We need the last link of a robot finger, 200 a year. Its hinge axis is the datum. The link before it ends in a tongue, 4.6 mm thick and 6.5 mm in radius, with a nose on its back that reaches 6.2 mm past the axis and should stop the tip when straight. The tip bends 70° from there. The 3 mm pin turns in two flanged bearings, 7 mm outside and 3 wide. A cap, 12.8 mm across and 1.4 thick, is glued over each bearing and ends flush with the finger's side, 8.2 mm from the middle.

Two 0.7 mm cords arrive 3.85 mm beside the middle. They come from a drum of 3.5 mm radius at the joint before, and must turn the tip two thirds as far as that joint. They're tensioned from outside by a 4 mm brass bar, 8.5 mm long, with an M2.5 × 6 screw across it.

A soft pad covers the palm side. Its flat seat starts 5.3 mm past the axis and 4.3 mm in front of it, and rises 9° toward the nail. The pad has a 3 mm stud at 19.3 mm. Fingertip force is 8 N, 19 mm from the axis.

The ratio sets the drum: 3.5 mm divided by two thirds is 5.25 mm to the cord's middle. At 8 N on the pad the cord then pulls 8 × 19 / 5.25 = 29 N, which is light for nylon. I sinter the piece in PA12 and ream both bearing seats in line.

The fork's slot is 5 mm wide, 0.2 mm clear of the tongue on each side. The drum is the floor of a 1.1 mm groove inside one lug. Both walls belong to the same piece, so no cord lies beside a running gap. A notch in the back ends where the tongue's nose meets it at straight.

From the groove the cords pass behind the brass bar to a pocket for their knots. The bar lies in a slot, and its screw, sunk in the nail, can draw it back by 1 mm to tension them. The palm side is cut to the pad's sloping seat, with a 3.2 mm hole for its stud.

The part in CadQuery (millimetres):

```python
"""Fingertip."""

import math
import cadquery as cq

BEARING_D, BEARING_FLANGE, BEARING_LIP = 7, 8.1, 0.8
HINGE_R, HINGE_WIDTH, HINGE_SINK = 6.5, 16.4, 1.4  # sink: how deep its caps lie in the link
PRESS = 0.05
REAM_STOCK = 0.02  # nylon seats are drawn with only this much for the tool; the build files leave a quarter of a millimetre a side
BEARING_PROUD = 0.3  # the flange stands proud and centres the cap
GAP = 0.3
SIDE_GAP, DRUM_RIM, DRUM_GROOVE = 0.2, 0.8, 1.1  # a rim stands between each cord groove and the running gap beside a tongue
TONGUE = 2.3
TIP_LANE = TONGUE + SIDE_GAP + DRUM_RIM + DRUM_GROOVE / 2
NOSE = 6.2
NOSE_Y = 3.4
PALM_FACE = -4.3
PAD_H = 3.1
KEY_H = 1
TIP, TIP_DOME, TIP_SEAM, TIP_CLAMP = 25, 6, 9, 13.5  # length, rounded end, slope of the pad seam, screw's place
CLAMP_SINK = 1.4
TIP_SCREW = 6
ANCHOR_D, ANCHOR_L, ANCHOR_END, TAKE_UP = 4, 8.5, 2.2, 1  # a cord anchor, its thread's place, and the travel left to it in a fingertip
ANCHOR_SLOT = ANCHOR_D + 0.2
TIP_KNOT = (TIP_LANE, 0.3, 19.8)  # where a fingertip's coupling cords end
WHITE = 0.7
CORD_HOLE = 1.5
LIP_FLARE = 80
DRUM_R, DRUM_LEAVE, DRUM_BEND, DRUM_OFFSET = 5.25, 55, 2.5, 0.6

BACK = HINGE_R - 0.15
PAD_EDGE = math.sqrt((HINGE_R + GAP) ** 2 - PALM_FACE ** 2)  # where the palm face comes clear of the hinge's barrel
GROOVE = (TIP_LANE - DRUM_GROOVE / 2, TIP_LANE + DRUM_GROOVE / 2)


def sin(degrees):
    return math.sin(math.radians(degrees))


def cos(degrees):
    return math.cos(math.radians(degrees))


def block(x, y, z):
    return cq.Workplane(origin=(x[0], y[0], z[0])).box(x[1] - x[0], y[1] - y[0], z[1] - z[0], centered=False)


def rod(start, end, d):
    way = cq.Vector(*end) - cq.Vector(*start)
    return cq.Workplane(obj=cq.Solid.makeCylinder(d / 2, way.Length, cq.Vector(*start), way))


def barrel(x0, x1, r):
    return rod((x0, 0, 0), (x1, 0, 0), 2 * r)


def bearing_seat(face, reach, through):
    """Seat of a flanged bearing whose outer face lies at x = face, open toward +x."""
    r, flange, lip = (BEARING_D - PRESS - REAM_STOCK) / 2, BEARING_FLANGE / 2 + 0.1, BEARING_LIP
    profile = [(0, reach), (flange, reach), (flange, -lip), (r + 0.2, -lip), (r, -lip - 0.2), (r, -through), (0, -through)]
    return (
        cq.Workplane("XY")
        .polyline([(face + height, radius) for radius, height in profile])
        .close()
        .revolve(360, (0, 0, 0), (1, 0, 0))
    )


def funnel_end():
    """Where a cord that has left the drum's back side runs straight along the link."""
    a = DRUM_LEAVE
    run = (DRUM_R * cos(a) - DRUM_OFFSET - DRUM_BEND * (1 - cos(a))) / sin(a)
    return DRUM_R * sin(a) + run * cos(a) + DRUM_BEND * sin(a)


def funnel(depth):
    """A slot with rounded lips, which leads a cord pair from the link's own drum to its anchor."""
    end, lip = funnel_end(), DRUM_BEND - WHITE / 2 - 0.2
    on_lip = lambda a, s=1: (s * (DRUM_OFFSET + DRUM_BEND - lip * cos(a)), end - lip * sin(a))
    lips = [
        rod((GROOVE[0] - 0.2, s * (DRUM_OFFSET + DRUM_BEND), end), (GROOVE[1] + 0.2, s * (DRUM_OFFSET + DRUM_BEND), end), 2 * lip - 0.1)
        for s in (-1, 1)
    ]
    slot = (
        cq.Workplane("YZ", origin=(GROOVE[0], 0, 0))
        .moveTo(on_lip(LIP_FLARE, -1)[0], 5)
        .lineTo(on_lip(LIP_FLARE)[0], 5)
        .lineTo(*on_lip(LIP_FLARE))
        .threePointArc(on_lip(LIP_FLARE / 2), on_lip(0))
        .lineTo(on_lip(0)[0], depth)
        .lineTo(on_lip(0, -1)[0], depth)
        .lineTo(*on_lip(0, -1))
        .threePointArc(on_lip(LIP_FLARE / 2, -1), on_lip(LIP_FLARE, -1))
        .close()
        .extrude(DRUM_GROOVE)
    )
    return lips, slot


def oval(z, half, y0, y1, fullness, count=28):
    """A section between an ellipse (fullness 2) and a rectangle."""
    bend = lambda v: math.copysign(abs(v) ** (2 / fullness), v)
    turns = [360 * (k + 0.5) / count - 90 for k in range(count)]
    points = [cq.Vector(half * bend(cos(t)), (y0 + y1) / 2 + (y1 - y0) / 2 * bend(sin(t)), z) for t in turns]
    return cq.Wire.assembleEdges([cq.Edge.makeSpline(points, periodic=True, parameters=list(range(count + 1)))])


def tip_skin():
    """A fingertip with its pad. The pad's side runs up toward the nail."""
    half, top, pulp, straight = HINGE_WIDTH / 2, BACK, PALM_FACE - PAD_H, TIP - TIP_DOME
    rows = [(straight * t, half - 0.45 * t, pulp + 1.8 * t ** 4, top - 0.5 * t ** 3) for t in (k / 7 for k in range(8))]
    _, w, y0, y1 = rows[-1]
    rows += [(straight + TIP_DOME * sin(a), w * cos(a) ** 0.8, 1.2 + (y0 - 1.2) * cos(a) ** 1.25, 1.2 + (y1 - 1.2) * cos(a)) for a in (18, 35, 50, 63, 74, 82)]
    return cq.Workplane(obj=cq.Solid.makeLoft([oval(*row, 3.6) for row in rows]))


seam = cq.Plane(origin=(0, PALM_FACE, PAD_EDGE), xDir=(1, 0, 0), normal=(0, -cos(TIP_SEAM), sin(TIP_SEAM)))
slot = TONGUE + SIDE_GAP

tip = tip_skin().cut(cq.Workplane(seam).center(0, -15).box(30, 45, 10, centered=(True, False, False)))
tip = tip.cut(block((-slot, slot), (NOSE_Y - 0.2, 10), (2 - NOSE, NOSE)).edges("|Y").fillet(slot - 0.6))

# The lower end: a lug each side of the slot
half = HINGE_WIDTH / 2 - HINGE_SINK
for s in (-1, 1):
    tip = tip.cut(barrel(s * half, s * (half + 3), HINGE_R + GAP))  # room for the cap
tip = tip.union(barrel(-half, half, HINGE_R).edges("%CIRCLE").chamfer(0.4))

# Its cord drum is the floor of a groove in one lug, with a wall on both sides
for x in ((-slot, slot), GROOVE):
    tip = tip.cut(barrel(*x, HINGE_R + GAP)).cut(block(x, (0, 10), (-1, 3)))
lips, cord_slot = funnel(10)
for lip in lips:  # its lips stand out into the groove
    tip = tip.union(lip)
tip = tip.cut(cord_slot)
tip = tip.union(barrel(*GROOVE, DRUM_R - WHITE / 2))

bearing_face = half + BEARING_PROUD
seat = bearing_seat(bearing_face, 2, bearing_face - 1)
tip = tip.cut(seat).cut(seat.mirror("YZ"))

# The funnel's lip ends at the pad
tip = tip.cut(cq.Workplane(seam).box(30, 30, 10, centered=(True, False, False)))

# A slot from the palm side for the cord anchor. Its screw comes from the back
top = BACK - 0.15
y = top - CLAMP_SINK - TIP_SCREW + (ANCHOR_D - TAKE_UP) / 2 + TAKE_UP - 0.1
x0, x1 = -(ANCHOR_END + 0.15), ANCHOR_L - ANCHOR_END + 0.1
tip = (
    tip.cut(rod((0, top - CLAMP_SINK, TIP_CLAMP), (0, 10, TIP_CLAMP), 5.3))
    .cut(rod((0, 0, TIP_CLAMP), (0, 10, TIP_CLAMP), 2.8))
    .cut(rod((x0, y, TIP_CLAMP), (x1, y, TIP_CLAMP), ANCHOR_SLOT))
    .cut(block((x0, x1), (-8, y), (TIP_CLAMP - ANCHOR_SLOT / 2, TIP_CLAMP + ANCHOR_SLOT / 2)))
)

# The cords' way over it to their knots
x, y, z = TIP_KNOT
cord_way = (
    cq.Workplane("YZ", origin=(x - 0.75, 0, 0))
    .polyline([(-1, 8), (1, 8), (1.5, 9.3), (4.2, TIP_CLAMP - 1.3), (4.2, TIP_CLAMP + 1.3), (1.2, TIP_CLAMP + 3.5), (-1, TIP_CLAMP + 3.5)])
    .close()
    .extrude(1.5)
)
tip = (
    tip.cut(cord_way)
    .cut(rod((x, y, TIP_CLAMP), (x, y, z), CORD_HOLE + 0.1))
    .cut(rod((x, -8, z), (x, y + 1.7, z), 3.2))
)

# For the pad's key
tip_key = (TIP_CLAMP + 5.8 - PAD_EDGE) / cos(TIP_SEAM)
tip = tip.cut(cq.Workplane(seam).workplane(offset=1).moveTo(0, tip_key).circle(3.2 / 2).extrude(-KEY_H - 2))

result = tip
```
